Seal needed for the seam at a robot joint, where one link turns against the next at up to 220°/s, back and forth through 350°. Coolant mist and fine chips must stay out (IP54), and drag should be small.

The seal sits on a smooth plastic ring, Ø112, which turns with the first link. That link's end face, Ø111 to 115, is at z = 0. The other link's front face is milled, Ø113 to 117, at z = 8, and moves against the ring. The plastic ring is slit and relies on your part to hold it closed. For service the seal is rolled aside by hand and used again. Yearly need: 9,000.

I make this a face seal in one piece with its band, compression moulded in NBR for the coolant's oil. The bore is 109.8, so the band is stretched 2% on the ring: enough to close the slit, and still easy to roll off by hand.

The body is 6.6 long and ends 1.4 short of the moving face. From there a lip 0.9 thick leans outward at 37° and reaches 1.8, so the face bends it back by 0.4. That light pressure also pushes the band's foot against the first link, which seals the still side without another part.

At a radius of about 57 mm, 220°/s is only 0.22 m/s, so a greased lip can run on the milled face. Its wear over time has to be tested.

CAD program (build123d, mm):

```python
"""Large seam band. Seals as a V-ring does: its greased lip runs on the housing's milled front, and pushes its foot onto the next link.
It is drawn at its free size, so that it reaches into that front and into the ring that it is stretched over.
The next link is the brief's first link: its end face, z = 0 there, is at z = -72.5 here, and the housing's front at -64.5."""

import math
from collections import namedtuple
from build123d import *

def two_sizes(**table):
    return [namedtuple("Size", table)(*column) for column in zip(*table.values())]


LARGE, SMALL = two_sizes(
    name=("Large", "Small"),
    r=(58.5, 39), neck=(57.5, 38), blend=(3, 2.5),  # barrel, side port, fillet between them
    front=(-64.5, -46.5), rim=(46.5, 31), top=(80, 62),  # housing's front, middle of its slanted rim, cap's top
    arch=(33, 19), crown=(5, 3), lid=(4, 2.2),  # height of the arched relief, cap's edge radius and top wall
    port=(68, 48.5), floor=(63, 41.5), window=(16, 12),  # side port's end, its floor, width of its wire window
    face=(-77.5, -61), flange_r=(55, 36), flange_t=(6.5, 8.5), slide_r=(56, 36.7),  # output flange, and the ring that slides over its screws
    bolt=(4, 3), bolts=(12, 10), bolt_r=(49.5, 31.5), bolt_length=(14, 14), eye=(8.6, 6.8), twist=(8, 10),  # keyhole coupling
    bolt_washer=((8, 0.8), (6, 0.5)), link_t=(6.5, 8), head_room=(7.5, 5),  # captive washers; flanges of the links, and the spanner's room behind them
    gear_r=(55, 35), spline_r=(42.5, 25), race_r=(45.5, 27), flex_r=(31.5, 18), hat_r=(40, 24),  # strain wave gear, sizes 25 and 14
    gear_out=(-70.5, -55.5), gear_ring=(-60, -43.5), gear_back=(-36.5, -33), cam=(10, 6),  # its faces and its cam's width
    gear_bolt_r=(51, 32), gear_bolts=(12, 8), gear_screw=(30, 16), bulkhead=(6.5, 5.5),
    out_r=(38.5, 22), out_pairs=(8, 4), out_spread=(22.5, 30), out_screw=(12, 8),  # screws from the flange into the gear
    disc_r=(18, 13), tube_d=(15, 10), bundle=(3.6, 2.4), grommet_hole=(8, 6),  # flange of the wire tube, the tube, the bore that grips its four wires
    hub_r=(11.5, 7), pilot_wall=(1.2, 2),  # that flange's hub; the output flange's wall round the gear
    tube_seal=((15, 24, 5), (10, 14, 3)), face_ring=(66, 37), hub_ring=(21, 12),  # lip seal in the cam; bores of the O-rings at the gear's face and on that hub
    carrier_r=(45, 27), carrier_t=(4, 3), seal=((25, 32, 4), (15, 21, 3)),
    bearing=((25, 37, 7), (15, 24, 5)), rear_bearing=(6.5, 3), shaft_bore=(19, 11), rotor_bore=(28, 17),
    tube_bearing=((15, 21, 4), (10, 15, 4)), bearing_flange=(22.5, 16.5),  # flanged bearing at the output encoder
    keyway=((5, 1.5), (3, 0.7)),  # width and depth of the brake's keyways
    stator_r=(42.5, 25), air_gap_r=(26, 15), stack=((-20, 5), (-18, 0)), winding=(6, 4),  # frameless motor
    deck=(18, 12), deck_t=(5, 4), pin_r=(29, 22), ring_r=(20, 13),  # motor's rear wall, brake pin, encoder rings
    cup_r=(35.5, 24.5), washer_r=(20, 12), tooth=((10, 4), (6, 3)),  # inside of the encoder carrier; slip clutch; brake plate's teeth at root and tip
    post_r=(48, 30.5), posts=((45, 135, 225, 315), (60, 180, 300)), lower_post=(30, 28), upper_post=(20, 12),
    board=(51, 42), board_r=(53, 34.3), grommet_r=(43, 27.5), motor_way=(163, 140), brake_way=(22, 40),
    rated=(140, 14), peak=(204, 36), speed=(220, 230),  # the gears' limits for mean and repeated peak torque, N m; degrees a second
    wave=((0.5, 4.1, 215), (0.25, 3.4, 80)),  # the bearings' wave spring: strip, free height, N as fitted
    disc=((0.8, 2, 1.2, 585), (0.4, 1, 0.6, 100)),  # the clutch's disc spring: sheet, free and fitted height, N as fitted
    circlip=((22.9, 1.2), (13.4, 1)),  # DIN 471 groove and ring
)
BAND_SIZE, BAND_GAP = 0.98, 1.4  # a free seam band's share of its seat; the gap to the turning housing, which its lip spans
LIP_T, LIP_LEAN, LIP_PRESS = 0.9, 37, 0.4  # that lip's thickness, its angle to the axis, and how far the housing bends it back


def tan(angle):
    return math.tan(math.radians(angle))


def polar(r, angle, z=0):
    return r * math.cos(math.radians(angle)), r * math.sin(math.radians(angle)), z


def chamfered(corners):
    """(r, z) corners of a turned section; a third number chamfers that corner."""
    points = []
    for before, corner, after in zip(corners[-1:] + corners, corners, corners[1:] + corners[:1]):
        here = Vector(corner[:2])
        ends = [here + (Vector(other[:2]) - here).normalized() * corner[2] for other in (before, after)] if len(corner) > 2 else [here]
        points += [(end.X, end.Y) for end in ends]
    return points


def section(corners):
    with BuildSketch(Plane.XZ) as sketch:
        with BuildLine():
            Polyline(chamfered(corners), close=True)
        make_face()
    return sketch.sketch


def lip(s):
    return s.port - s.floor


def seam_band_profile(s):
    bore, outer, foot, root, tip = round(BAND_SIZE * s.slide_r, 1), s.neck + 0.3, s.face + lip(s), s.front - BAND_GAP, s.front + LIP_PRESS
    edge, (across, down, _) = bore + (tip - root) * tan(LIP_LEAN), polar(LIP_T, LIP_LEAN)
    return [(bore, foot), (outer, foot), (outer, root, 0.3), (bore + across + down * tan(LIP_LEAN), root), (edge + across, tip - down), (edge, tip), (bore, root)]


s = LARGE

with BuildPart() as band:
    revolve(section(seam_band_profile(s)))

result = band.part
```
